Two antenna masts stand on a drone's nylon hull. One design of fitting has to serve as the foot of both, and also, upside down, to hold an antenna on top of one.
- Mast: carbon tube, 14 mm outside and 12 mm inside, 209 mm long, joined for good.
- In the hull, a flat round recess of 30.6 mm takes the foot. The antenna's base is 33 mm across.
- Both hull and antenna have four M2.5 threads on a 23 mm circle.
- An antenna lead of 3 mm, with its plug, passes through the middle; allow 9 mm.
- The antenna weighs 35 g; the mast is shaken by the rotors and gets knocked in handling.
- Outdoors.
- Yearly need: 120.

Every main surface is round, so this is a turned part in 6061. Boring it in the same chucking as the outside keeps the wall even all round.

The tube stands 22 mm deep in a 14.2 mm bore, over one and a half times its own diameter, with 0.1 mm a side for adhesive. It rests on a shoulder 7 mm above the base, and below that a 10 mm hole passes the lead and its plug. In the wet, bare aluminium corrodes against carbon, so the socket is anodised all over and the tube's cut end is bedded in adhesive too.

The foot is 30 mm wide to fill the recess, and tapers to a 21 mm body. The screw circle is so close to the body that the heads would foul it. Four flutes of 5 mm are therefore milled down the outside to make room for heads and key. They leave 1.9 mm of wall round the bore, and 4 mm of metal under each head.

The part in CadQuery (millimetres):

```python
"""Mast socket. Foot of both masts and, upside down, the tall antenna's collar."""

import math

import cadquery as cq

STEM_ANGLES = (45, 135, 225, 315)
LEAD_IN = 0.5
SOCKET_H, SOCKET_FOOT_D, SOCKET_D, SOCKET_RIM, SOCKET_FLARE, FLUTE_D, SOCKET_PCD = 29, 30, 21, 3, 15, 5, 23
SOCKET_BORE, SOCKET_FLOOR, SOCKET_WAY, SOCKET_GRIP = 14.2, 7, 10, 4
CLEAR = {2.5: 2.9, 3: 3.4, 4: 4.5, 5: 5.5}    # clearance holes


def turned(profile):
    """A round piece from its half section, as (radius, z)."""
    return cq.Workplane("XZ").polyline(profile).close().revolve(360, (0, 0, 0), (0, 1, 0))


MAST_SCREWS = [(SOCKET_PCD / 2 * math.cos(math.radians(a)), SOCKET_PCD / 2 * math.sin(math.radians(a))) for a in STEM_ANGLES]
SOCKET_PROFILE = [(SOCKET_FOOT_D / 2, 0), (SOCKET_FOOT_D / 2, SOCKET_RIM), (SOCKET_D / 2, SOCKET_FLARE), (SOCKET_D / 2, SOCKET_H - 1), (SOCKET_D / 2 - 1, SOCKET_H)]

r = SOCKET_BORE / 2
socket = (
    turned(SOCKET_PROFILE + [(r + LEAD_IN, SOCKET_H), (r, SOCKET_H - LEAD_IN), (r, SOCKET_FLOOR), (SOCKET_WAY / 2, SOCKET_FLOOR), (SOCKET_WAY / 2, 0)])
    .faces(">Z").workplane(origin=(0, 0, SOCKET_H))
    .pushPoints(MAST_SCREWS)
    .cboreHole(CLEAR[2.5], FLUTE_D, SOCKET_H - SOCKET_GRIP)
)

result = socket
```
